This part closes the back of a scroll chuck against chips and stops the scroll from dropping back into its pinions. z runs from the chuck's back face toward the jaws; angles run anticlockwise, seen from the jaws.

- Body: a cavity 70 across and, in its middle, a hub 35 across with a 22 bore. The hub ends at z 8.5 and has three M3 threads, 6 deep, on a 29 circle at 15, 135 and 255 degrees.
- Scroll: turns on the hub. Its flat back lies at z 29, out to 44 across.
- Two pinions at 45 and 225 degrees, axes at z 21. Their 8 mm pivots enter the hub; their teeth begin 23 from the chuck's axis.
- A back plate reaches up to z 3.

The scroll turns only by hand, lightly greased. 1,000 a year.

Cast iron suits a face that rubs on a turning scroll with little grease, and it turns easily.

The cover is a disc with a sleeve. The disc, 3 thick and 69.7 across, seats on the hub's end and fills the cavity's mouth with 0.15 to spare all round. It ends at z 5.5, which leaves 2.5 mm above the back plate for low button heads. Three 3.4 holes take the M3 screws.

The sleeve is 42 outside and 35.5 inside, so it clears the hub, stays on the flat part of the scroll's back and keeps 2 mm from the pinions' teeth. It stops at z 28.95. That leaves 0.05 behind the scroll, which can turn but cannot sink into the pinions.

One notch, 10 wide, is milled straight across the sleeve at 45 degrees from z 16 upward, and lets both pivots through with about 1 mm of room.

The part in OpenSCAD (millimetres):

```openscad
// Chuck cover. Its sleeve keeps the scroll on its seat.

$fn = 180;

PLAY = 0.05;  // running fits
CLEAR_3 = 3.4;
CHUCK_BORE = 22;
MOUNT_ANGLE = 15;
CAVITY_D = 70;
HUB_D = 35;
HUB_Z = 8.5;
COVER_T = 3;
COVER_CIRCLE = 29;
SLEEVE_D = 42;
NOTCH_W = 10;
SCROLL_BACK = 29;
PINION_Z = 21;
PINION_ANGLE = 45;
CHAMFER = 0.3;
EPS = 0.01;

SLEEVE_TOP = SCROLL_BACK - PLAY;
SLEEVE_BORE = HUB_D + 0.5;
COVER_D = CAVITY_D - 0.3;
COVER_Z = HUB_Z - COVER_T;

module chuck_cover() {
    rotate_extrude()
        polygon([
            [CHUCK_BORE / 2, COVER_Z],
            [COVER_D / 2 - CHAMFER, COVER_Z],
            [COVER_D / 2, COVER_Z + CHAMFER],
            [COVER_D / 2, HUB_Z - CHAMFER],
            [COVER_D / 2 - CHAMFER, HUB_Z],
            [SLEEVE_D / 2, HUB_Z],
            [SLEEVE_D / 2, SLEEVE_TOP - CHAMFER],
            [SLEEVE_D / 2 - CHAMFER, SLEEVE_TOP],
            [SLEEVE_BORE / 2 + CHAMFER, SLEEVE_TOP],
            [SLEEVE_BORE / 2, SLEEVE_TOP - CHAMFER],
            [SLEEVE_BORE / 2, HUB_Z],
            [CHUCK_BORE / 2, HUB_Z]
        ]);
}

difference() {
    chuck_cover();

    rotate([0, 0, PINION_ANGLE])
        translate([-CAVITY_D / 2, -NOTCH_W / 2, PINION_Z - NOTCH_W / 2])
            cube([CAVITY_D, NOTCH_W, SCROLL_BACK]);

    for (i = [0:2])
        rotate([0, 0, MOUNT_ANGLE + i * 120])
            translate([COVER_CIRCLE / 2, 0, COVER_Z - EPS])
                cylinder(d = CLEAR_3, h = COVER_T + 2 * EPS);
}
```
